This link of a toy dinosaur's swaying tail joins two others on upright 2.5 mm steel pins, 26 mm apart, and swings 10° each way about the front one. Ahead of it ends a hollow nose, 25 mm wide and 44 mm high at the front pin, reaching 7 mm behind it. Behind it, the next link's opening is about 22 mm wide and 39 mm high at the rear pin, starting 6 mm higher than the underside of the front nose. The front pin must stay fixed in this link, and the rear one must turn freely in it. Children pull the tail; allow 50 N. No gap may show at full swing. Yearly need: 50,000.

To hide the joint, the link reaches over the nose ahead with a wide band and ends in a nose of its own. The play round the front nose is 1.2 mm and the wall 1.6 mm. ABS suits the pull and the snug pin holes; the mould parts along the side crease, and a slide forms the hollow.

At the front pin, pads thicken the band to about 3 mm above and below. The tail rises to an end about level with the upper hole, so a 50 N pull there may fall wholly on that hole: 50 / (2.5 × 3) = 6.7 MPa, far below the 40 MPa or so at which ABS yields. The lower hole is 2.55 mm, so the shank slides through before the pin's knurl bites; the upper one is 2.47 mm and snug. The rear nose has a free 2.7 mm bore.

Two ribs on each side inside meet the front nose at 10° and end the swing. The rear nose ends in a blunt cone 7 mm behind its pin. The upper pad rises into a small spine.

CAD program (FreeCAD, mm):

```python
"""Second tail segment, placed as in the whole toy: y runs backward and z up from the floor. Its front pin stands at y = 105, its rear one at y = 131."""

import math
import FreeCAD as App
import Part
from FreeCAD import Vector

TAIL_PINS = (79, 105, 131, 157)  # y of the upright tail joints
TAIL_SWING = 10
TAIL = {66: (16, 72, 123), 105: (12.5, 79, 123), 131: (10, 86.5, 123), 157: (7, 95.5, 123)}  # y: half width, bottom and top under the bands
TAIL_CREASE = 110


def solve(rows):
    """The solution of linear equations; each row ends in its right side."""
    rows = [list(row) for row in rows]
    for i in range(len(rows)):
        rows[i] = [v * (1 / rows[i][i]) for v in rows[i]]
        rows = [row if k == i else [v - p * row[i] for v, p in zip(row, rows[i])] for k, row in enumerate(rows)]
    return [row[-1] for row in rows]


def closed(faces):
    """The solid within the faces."""
    return Part.makeSolid(Part.makeShell(faces))


def polygon(points):
    return Part.Face(Part.makePolygon([*points, points[0]]))


def patch(a, b, c, d):
    """The smooth face between the edges a-b and c-d."""
    surface = Part.BezierSurface()
    surface.setPole(1, 1, a)
    surface.setPole(2, 1, b)
    surface.setPole(1, 2, c)
    surface.setPole(2, 2, d)
    return surface.toShape()


def sculpt(rings, wall=0.0):
    """The solid of a form, with flat ends, from the right half of its rings. All but its front end moves inward by the wall."""
    last, count = len(rings) - 1, len(rings[0])
    pushes = {(i, j): [(Vector(1, 0, 0), 0, 1e8)] * (p.x == 0) for i, ring in enumerate(rings) for j, p in enumerate(ring)}
    for i in range(last):
        for j in range(count - 1):
            for a in (i, i + 1):
                for b in (j, j + 1):
                    normal = (rings[i + 1][b] - rings[i][b]).cross(rings[a][j + 1] - rings[a][j])
                    normal.normalize()
                    pushes[a, b].append((normal, -wall, 1))
    for j in range(count):
        pushes[0, j].append((Vector(0, -1, 0), 0, 1e8))
        pushes[last, j].append((Vector(0, 1, 0), -wall, 1e8))
    net = [list(ring) for ring in rings]
    for (i, j), push in pushes.items():
        sums = [[sum(w * n[r] * n[c] for n, _, w in push) + 0.01 * (r == c) for c in range(3)] + [sum(w * n[r] * d for n, d, w in push)] for r in range(3)]
        p = rings[i][j]
        moved = p + Vector(*solve(sums))
        net[i][j] = Vector(moved.x if p.x else 0, moved.y, moved.z)
    net = [ring + [Vector(-p.x, p.y, p.z) for p in ring[-2:0:-1]] for ring in net]
    faces = [polygon(net[0]), polygon(net[-1])]
    for near, far in zip(net, net[1:]):
        faces += [patch(*points) for points in zip(near, near[1:] + near[:1], far, far[1:] + far[:1])]
    return closed(faces)


def level(z):
    """The sketch plane at height z."""
    return App.Placement(Vector(0, 0, z), App.Rotation())


def upright(y):
    """The sketch plane across the tail at y: its y is the robot's z, and its normal points forward."""
    return App.Placement(Vector(0, y, 0), App.Rotation(Vector(1, 0, 0), 90))


def grown(outline, by):
    """A polygon with every side moved outward."""
    points = [Vector(x, y, 0) for x, y in outline]
    sides = list(zip(points, points[1:] + points[:1]))
    turn = math.copysign(1, sum(a.cross(b).z for a, b in sides))
    normals = [(b - a).normalize().cross(Vector(0, 0, turn)) for a, b in sides]
    return [p + (a + b) * (by / (1 + a.dot(b))) for p, a, b in zip(points, normals[-1:] + normals, normals)]


def both(half):
    """An outline from its right half."""
    return [*half, *((-y, z) for y, z in half[::-1])]


def prism(outline, plane, depth, draft=0.0):
    """A polygon drawn out from a plane (backward if depth is negative); it shrinks by its draft."""
    near = grown(outline, 0)
    far = [p + Vector(0, 0, depth) for p in grown(outline, -abs(depth) * math.tan(math.radians(draft)))]
    sides = [[a, b, d, c] for a, b, c, d in zip(near, near[1:] + near[:1], far, far[1:] + far[:1])]
    return closed([polygon([plane.multVec(p) for p in loop]) for loop in (near, far, *sides)])


def slab(u0, u1, v0, v1, plane, depth, draft=0.0):
    """A rectangle drawn out from a plane."""
    return prism([(u0, v0), (u1, v0), (u1, v1), (u0, v1)], plane, depth, draft)


def post(d, start, end, y, draft=0.0):
    """A round post or hole, d across at start; toward end it narrows by its draft."""
    height, base, way = abs(end - start), Vector(0, y, start), Vector(0, 0, math.copysign(1, end - start))
    if draft:
        return Part.makeCone(d / 2, d / 2 - height * math.tan(math.radians(draft)), height, base, way)
    return Part.makeCylinder(d / 2, height, base, way)


def flipped(shape):
    return shape.mirror(Vector(0, 0, 0), Vector(1, 0, 0))


AXLE_D = 2.5


def across(outline):
    return polygon([Vector(-70, y, z) for y, z in outline]).extrude(Vector(140, 0, 0))


BAND, RIM, NOSE, TAIL_WALL = 15, 4, 7, 1.6  # length of a band; from a pin forward to the band's rim, and back to the nose's end
TAIL_PLAY = (1.3, 1.2, 1.1, 1.2)  # between nose and band
TAIL_BORE = AXLE_D + 0.2
TAIL_PAD = 1.5
TAIL_PAD_W = 3.2


def tail_size(y):
    sizes = list(TAIL.items())
    (y0, a), (y1, b) = next(pair for pair in zip(sizes, sizes[1:]) if y < pair[1][0])
    return [p + (q - p) * (y - y0) / (y1 - y0) for p, q in zip(a, b)]


def tail_ring(y, half, bottom, top, crease=TAIL_CREASE):
    corner = bottom + 0.45 * half
    return [
        Vector(0, y, bottom),
        Vector(0.55 * half, y, bottom + 0.3),
        Vector(half - 0.03 * (crease - corner), y, corner),
        Vector(half, y, crease),
        Vector(0.6 * half, y, top - 0.3),
        Vector(0, y, top),
    ]


def tail_section(y, grow=0.0, slim=0.0, drop=0.0):
    half, bottom, top = tail_size(y)
    return tail_ring(y, half + grow - slim, bottom - 1.1 * grow, top + grow - drop)


def nose_end(pin, inset=0.0):
    """A blunt cone that ends the nose behind a pin."""
    start = pin + NOSE - inset - 4
    body = Part.makeCylinder(60, start, Vector(0, 0, TAIL_CREASE), Vector(0, 1, 0))
    return body.fuse(Part.makeCone(60, 1, 4, Vector(0, start, TAIL_CREASE), Vector(0, 1, 0)))


def nose_rings(pin):
    return [tail_section(pin - RIM + 1, drop=0.1), tail_section(pin + NOSE + 3, slim=1.6, drop=0.4)]


def nose_pads(pin):
    """Bearing pads above and below a nose."""
    _, bottom, top = tail_size(pin)
    play = TAIL_PLAY[TAIL_PINS.index(pin)]
    return [post(5.6, top - 1.2, top + play - 0.3, pin, draft=10), post(5.6, bottom + 1.2, bottom - 0.1, pin, draft=10)]


def tail_band(k):
    pin, grow = TAIL_PINS[k], TAIL_PLAY[k] + TAIL_WALL
    return [tail_section(pin - RIM, grow), tail_section(pin - RIM + BAND - 1.5, grow, drop=0.25)]


def band_top(k):
    return tail_size(TAIL_PINS[k])[2] + TAIL_PLAY[k] + TAIL_WALL


def tail_pin_z(k):
    """Under a pin's head."""
    return tail_band(k)[0][0].z - TAIL_PAD / 2


def tail_pads(k):
    """Above and below a band, where its pin bears. The upper one rises to a spine."""
    pin, top, foot = TAIL_PINS[k], band_top(k), tail_pin_z(k)
    rim = pin - RIM
    keel = prism(both([(TAIL_PAD_W, foot), (TAIL_PAD_W + 0.6, foot + 6)]), upright(rim), -RIM - TAIL_PAD_W, 0.55)
    outline = [(rim, top - 2), (rim, top + TAIL_PAD - 0.4), (rim + 1.5, top + TAIL_PAD), (pin + 2, top + TAIL_PAD), (pin + 8, top + 3.2), (pin + 12, top + 3.2), (pin + 12, top - 2)]
    return [keel, slab(-TAIL_PAD_W, TAIL_PAD_W, rim - 2, pin + 9.3, level(top - 1), 4.4, 10).common(across(outline))]


def tail_wedge(k):
    """The small spine on a waist."""
    y = TAIL_PINS[k] - RIM + BAND + 2.5
    top = tail_size(y)[2]
    outline = [(y, top - 2), (y, top), (y + 4, top + 2.8), (y + 7, top + 2.8), (y + 7, top - 2)]
    return slab(-2, 2, y, y + 6.5, level(top - 1), 4, 10).common(across(outline))


def tail_holes(k):
    """The pin's shank slides through the lower one, where its knurl then bites, and is snug in the upper one."""
    pin = TAIL_PINS[k]
    return [post(AXLE_D - 0.03, TAIL_CREASE, 170, pin), post(AXLE_D + 0.05, TAIL_CREASE, 50, pin)]


def tail_stops(k):
    """Two ribs a side in segment k: they meet the end of the nose before it, and end the swing."""
    pin = TAIL_PINS[k]
    half, bottom, top = tail_size(pin)
    ribs = [slab(half / 2, 20, z - 0.7, z + 0.7, upright(pin), -40, -0.6) for z in ((bottom + top) / 2 - 6, (bottom + top) / 2 + 2)]
    nose = nose_end(pin)
    nose.rotate(Vector(0, pin, 0), Vector(0, 0, 1), TAIL_SWING)
    ribs = [r.cut(nose) for r in ribs]
    return ribs + [flipped(r) for r in ribs]


def tail_body(k, inset=0.0):
    """Segment k, solid: a band that reaches over the nose before it and a waist that ends in the next nose."""
    rings = [*tail_band(k), tail_section(TAIL_PINS[k] - RIM + BAND + 1, drop=-0.1), *nose_rings(TAIL_PINS[k + 1])]
    return sculpt(rings, inset).common(nose_end(TAIL_PINS[k + 1], inset))


k = 1

segment = tail_body(k).multiFuse([*tail_pads(k), *nose_pads(TAIL_PINS[k + 1]), tail_wedge(k)])
segment = segment.cut(post(TAIL_BORE, 50, 140, TAIL_PINS[k + 1]))
segment = segment.cut(tail_body(k, TAIL_WALL).cut(tail_stops(k)))
segment = segment.cut(tail_holes(k))

result = segment.removeSplitter()
Part.show(result)
```
